Requirements for the moving front half of a heated two-sided mould, topped by a lid. It swings forward to free a baked starch pocket. From the parting plane (x = 0, forward negative), the middle (y) and the top (z = 0):

- Half of a lens cavity, 94 × 57 at the top and 63 × 37 at z -108. At the top the centres of its tips, of radius 7, are at x 15, y 43 and x -15, y -31; at z -108 they are at x 15, y 25.5 and x -15, y -13.5. The opposite half steps to meet both tips.
- Arm bracket seats at x -69, with M6 screws at z -40, y 0 and z -80, y ±19.
- Guide links, 10 thick, at y ±66 to ±76, turn on 6 × 16 shoulder screws at x -12.5, z -129. They lean toward the parting plane in mid-stroke.
- Width 175, height 140.
- Two 10 × 100 heaters, a 6 × 25 thermal fuse, a 3 × 12 thermocouple with an M3 screw, and an M4 earth screw; 210 °C; 650 N of steam force forward.
- Ten a year, in contact with food.

I mill this half from 6061, since it has to heat evenly and is swung at every bake. The front is worked first, then the parting side with cavity, horn and recess. The horn stands 15 mm proud where the lens's tip lies behind the parting plane, and the recess takes the other half's horn, with 0.4 mm of play. The horn's edges have a 1 mm lead-in, so the halves find each other as they close.

The steam force goes into the bracket's seat, a raised T on a central rib. Beside the rib the metal is cut back in valleys and recesses, which lowers mass and heating time. Lobes and stepped flutes shape the wings.

At the bottom corners, slots 11 mm wide take the guide links. Their floors lie only 1.2 mm from the parting face, because the links lean that way in mid-stroke. The shoulder screws are held on both sides of each slot. The heaters enter from below.

The model, in CadQuery:

```python
"""Front half."""

import math
import cadquery as cq


def both_sides(corners):
    """An outline from its half on the +y side."""
    return [*corners, *[(x, -y, *radius) for x, y, *radius in reversed(corners) if y]]


def left_and_right(corners):
    """An outline across the machine, in (y, z), from its half on the +y side."""
    return [*corners, *[(-y, *rest) for y, *rest in reversed(corners)]]


def on(point, way):
    """A place on a face: its z looks out of the face."""
    return cq.Workplane(cq.Plane(origin=point, normal=way))


DOWN = (0, 0, -1)
FORE = (-1, 0, 0)
SIDES = (-1, 1)  # near, far
PITCH = {3: 0.5, 4: 0.7, 5: 0.8, 6: 1, 8: 1.25, 10: 1.5}
LEAD_IN = 0.3
LOWER_TIP = (-96, 231)
LOWER_EYE = (-12.5, 175)
LINK_Y = 66
LINK_T = 10
EYE_D = 6
FORK_IN, FORK_OUT, SHOULDER_L, SHOULDER_HEAD = LINK_Y - 0.5, LINK_Y + LINK_T + 0.5, 16, 10.5
MOULD_TOP = 304
MOULD_H = 140
MOULD_W = 175
FLANGE_T = 6
EDGE = MOULD_W / 2
CAVITY_Y = 6
CAVITY_H = 108
CAVITY_TIP_R = 7
CAVITY_FLOOR_R = 5
HORN_H, HORN_NEAR, HORN_FAR, HORN_Z, HORN_R, HORN_PLAY, HORN_LEAD_IN = 15, -45, 60, -116, 6, 0.4, 1
MOUTH, FLOOR = (37, 28.5), (19.5, 18.5)  # the lens: its tips' centres from the middle along y, and its half thickness
RIB_X, RIB_W, VALLEY_X, LOBE_X, RIM_X = -57, 7, -46, -51, -3
LOBES = [(VALLEY_X, RIB_W, 4.5), (VALLEY_X, 23, 4.5), (LOBE_X, 28, 12), (LOBE_X, 48, 13), (-35, 48, 4.5), (-24, 73, 40), (RIM_X, 81, 4.5), (RIM_X, EDGE)]
FLUTES, FLUTE_R = [(-27, 52), (-21, 59), (-15, 65), (-9, 72), (RIM_X, 78)], 4.2  # floor x, inner y
LUG_X, LUG_TOP, LUG_R = -24, -118, 11
FORK_FLOOR = -1.2  # in mid-stroke the links lean toward it, however their working length is set
SEAT_X, SEAT_TOP, BAR_TOP, BAR_LOW, BAR_W, MOAT_W = -69, -18, -71, -89, 26, 33
VALLEY_W, COVE = 21, 3.5
VALLEY_FLOOR, VALLEY_POCKETS = -43, [(-FLANGE_T, -38), (-59, BAR_TOP)]  # above and below the thermocouple's boss
VALLEY = [(VALLEY_W, -FLANGE_T, COVE), (VALLEY_W, BAR_TOP + 2 * COVE), (MOAT_W, BAR_TOP + 2 * COVE, COVE), (MOAT_W, BAR_LOW - 2 * COVE, COVE), (VALLEY_W, BAR_LOW - 2 * COVE), (VALLEY_W, -MOULD_H)]
RIB = [(RIB_W, BAR_TOP), (RIB_W, -FLANGE_T, COVE), (RIB_W + LOBES[0][2], -FLANGE_T), (RIB_W + LOBES[0][2], 0)]
SEAT = [(BAR_W, BAR_LOW, 2), (BAR_W, BAR_TOP, 2), (RIB_W, BAR_TOP, COVE), (RIB_W, SEAT_TOP, 2)]  # for the bracket
RECESSES = [(-33, BAR_LOW), (-17, -121)]  # between the lobes: floor x, top z
HEATER_D = 10
HEATER_L = 100
FUSE_D = 6
FUSE_L = 25
PROBE_D = 3
PROBE_SHORT = 12
PROBE_SCREW = 8
BRACKET_SCREWS = [(33, 0), (-7, -19), (-7, 19)]  # up from the seat's middle, y

HEATERS = [(-39, s * 36) for s in SIDES]
RETAINERS = [(-30, s * 36) for s in SIDES]
FUSE = (-22.5, 36)
EARTH = (-9, -29)
PROBE_Y, PROBE_Z = -14, -53

FRONT_SEAT_Z = LOWER_TIP[1] - MOULD_TOP
FRONT_EYE = (LOWER_EYE[0], LOWER_EYE[1] - MOULD_TOP)


def outline(corners, plane="XY", offset=0):
    """A closed line through corners (x, y), or (x, y, radius) where one is rounded."""
    points, turns = [cq.Vector(c[0], c[1]) for c in corners], []
    for k, (here, corner) in enumerate(zip(points, corners)):
        radius = (*corner, 0)[2]
        if radius:
            back = (points[k - 1] - here).normalized()
            ahead = (points[(k + 1) % len(points)] - here).normalized()
            half = back.getAngle(ahead) / 2
            run = radius / math.tan(half)
            middle = here + (back + ahead).normalized() * (radius / math.sin(half) - radius)
            turns.append([here + back * run, middle, here + ahead * run])
        else:
            turns.append([here])
    last = turns[0][0]
    line = cq.Workplane(plane).workplane(offset=offset).moveTo(last.x, last.y)
    for turn in turns:
        if (turn[0] - last).Length > 1e-6:
            line = line.lineTo(turn[0].x, turn[0].y)
        if len(turn) == 3:
            line = line.threePointArc(turn[1], turn[2])
        last = turn[-1]
    return line.close()


def lens(z, reach, half):
    """The cavity's section: two flat arcs between round tips, which lie on the two steps of the parting."""
    long, tip = math.hypot(HORN_H, reach), CAVITY_TIP_R
    radius = (long ** 2 + half ** 2 - tip ** 2) / (2 * (half - tip))
    x, y = long * radius / (radius - tip), (radius - half) * tip / (radius - tip)
    return (
        cq.Workplane(cq.Plane(origin=(0, CAVITY_Y, z), xDir=(HORN_H, reach, 0), normal=(0, 0, 1)))
        .moveTo(-x, -y)
        .threePointArc((0, -half), (x, -y))
        .threePointArc((long + tip, 0), (x, y))
        .threePointArc((0, half), (-x, y))
        .threePointArc((-long - tip, 0), (-x, -y))
        .close()
        .val()
    )


def drill(body, place, d, depth):
    """A hole into the face."""
    return body.copyWorkplane(place).hole(d, depth)


def seat(body, place, d, depth):
    """A bore that fits something, with its lead-in."""
    return body.copyWorkplane(place).cskHole(d, d + 2 * LEAD_IN, 90, depth)


def tap(body, place, d, depth):
    """A blind thread; the drill goes two pitches deeper."""
    pitch = PITCH[d]
    return drill(drill(body, place, d, depth), place, d - pitch, depth + 2 * pitch)


def cut_flutes(body, steps, low):
    """Coved steps down both wings of the front half."""
    for floor, inner in steps:
        flute = (
            cq.Workplane()
            .box(60, 60, -FLANGE_T - low, centered=False)
            .edges()
            .fillet(FLUTE_R)
            .translate((floor - 60, inner, low))
        )
        body = body.cut(flute).cut(flute.mirror("XZ"))
    return body


half = outline(both_sides([(RIB_X, RIB_W), *LOBES, (0, EDGE)])).extrude(-MOULD_H)
half = cut_flutes(half, FLUTES[:2], -2 * MOULD_H)  # these run out at the bottom

# the ears of the guide links
ear = [(0, -MOULD_H), (LUG_X, -MOULD_H, 2), (LUG_X, LUG_TOP, LUG_R), (LUG_X + LUG_R, LUG_TOP), (LUG_X + LUG_R, LUG_TOP + 5), (0, LUG_TOP + 5)]
for offset in (FORK_OUT, -EDGE):
    half = half.union(outline(ear, "XZ", offset).extrude(EDGE - FORK_OUT))
half = cut_flutes(half, FLUTES[2:], LUG_TOP)
forks = (
    cq.Workplane("YZ", origin=(FORK_FLOOR, 0, 0))
    .pushPoints([(s * (FORK_IN + FORK_OUT) / 2, -MOULD_H) for s in SIDES])
    .slot2D(2 * (MOULD_H + LUG_TOP) + FORK_OUT - FORK_IN, FORK_OUT - FORK_IN, 90)
    .extrude(SEAT_X)
)
half = half.cut(forks)

# the valleys beside the rib
half = half.cut(outline(left_and_right(VALLEY), "YZ", VALLEY_X).extrude(SEAT_X))
for side, front in ((RIB, RIB_X), (SEAT, SEAT_X)):
    half = half.union(outline(left_and_right(side), "YZ", VALLEY_X).extrude(front - VALLEY_X))
for top, low in VALLEY_POCKETS:
    pockets = (
        cq.Workplane("YZ", origin=(VALLEY_FLOOR, 0, 0))
        .pushPoints([(s * (RIB_W + VALLEY_W) / 2, (top + low) / 2) for s in SIDES])
        .rect(VALLEY_W - RIB_W, top - low)
        .extrude(VALLEY_X - VALLEY_FLOOR)
        .edges("|X")
        .fillet(COVE)
    )
    half = half.cut(pockets)
for floor, top in RECESSES:
    corners = [(-BAR_W, -2 * MOULD_H), (-BAR_W, top, 5.5), (BAR_W, top, 5.5), (BAR_W, -2 * MOULD_H)]
    half = half.cut(outline(corners, "YZ", floor).extrude(SEAT_X))

# The horn at one tip of the lens, with its lead-in, and the recess beside it for the other half's horn.
between, low = CAVITY_Y + HORN_PLAY / 2, HORN_Z - HORN_PLAY
horn = (
    outline([(HORN_FAR, 0), (HORN_FAR, HORN_Z, HORN_R), (between, HORN_Z, HORN_R), (between, 0)], "YZ")
    .extrude(HORN_H)
    .faces(">X")
    .edges("not >Z")
    .chamfer(HORN_LEAD_IN)
)
recess = outline(
    [(between, 0), (between, low, HORN_R), (HORN_NEAR - HORN_PLAY, low, HORN_R), (HORN_NEAR - HORN_PLAY, 0)], "YZ"
).extrude(-HORN_H)
cavity = (
    cq.Workplane(obj=cq.Solid.makeLoft([lens(0, *MOUTH), lens(-CAVITY_H, *FLOOR)], True))
    .faces("<Z")
    .edges()
    .fillet(CAVITY_FLOOR_R)
)
half = half.union(horn).cut(recess).cut(cavity)

for s in SIDES:
    eye = on((FRONT_EYE[0], s * EDGE, FRONT_EYE[1]), (0, s, 0))
    half = seat(half, eye, SHOULDER_HEAD, EDGE - FORK_IN - SHOULDER_L)
    half = drill(half, eye, EYE_D, EDGE - FORK_IN)
    half = tap(half, eye, 5, EDGE - FORK_IN + 11)
for up, y in BRACKET_SCREWS:
    half = tap(half, on((SEAT_X, y, FRONT_SEAT_Z + up), FORE), 6, 8.5)

# heaters, their retaining screws, the thermal fuse, the earth screw and the thermocouple
for x, y in HEATERS:
    half = seat(half, on((x, y, -MOULD_H), DOWN), HEATER_D, HEATER_L + 0.5)
half = seat(half, on((*FUSE, -MOULD_H), DOWN), FUSE_D + 0.1, FUSE_L + 0.5)
half = drill(half, on((VALLEY_X, PROBE_Y, PROBE_Z), FORE), PROBE_D + 0.1, PROBE_SHORT + 0.5)
for x, y in [*RETAINERS, EARTH]:
    half = tap(half, on((x, y, -MOULD_H), DOWN), 4, 8.5)
half = tap(half, on((VALLEY_X, PROBE_Y, PROBE_Z + PROBE_SCREW), FORE), 3, 7.5)

result = half
```
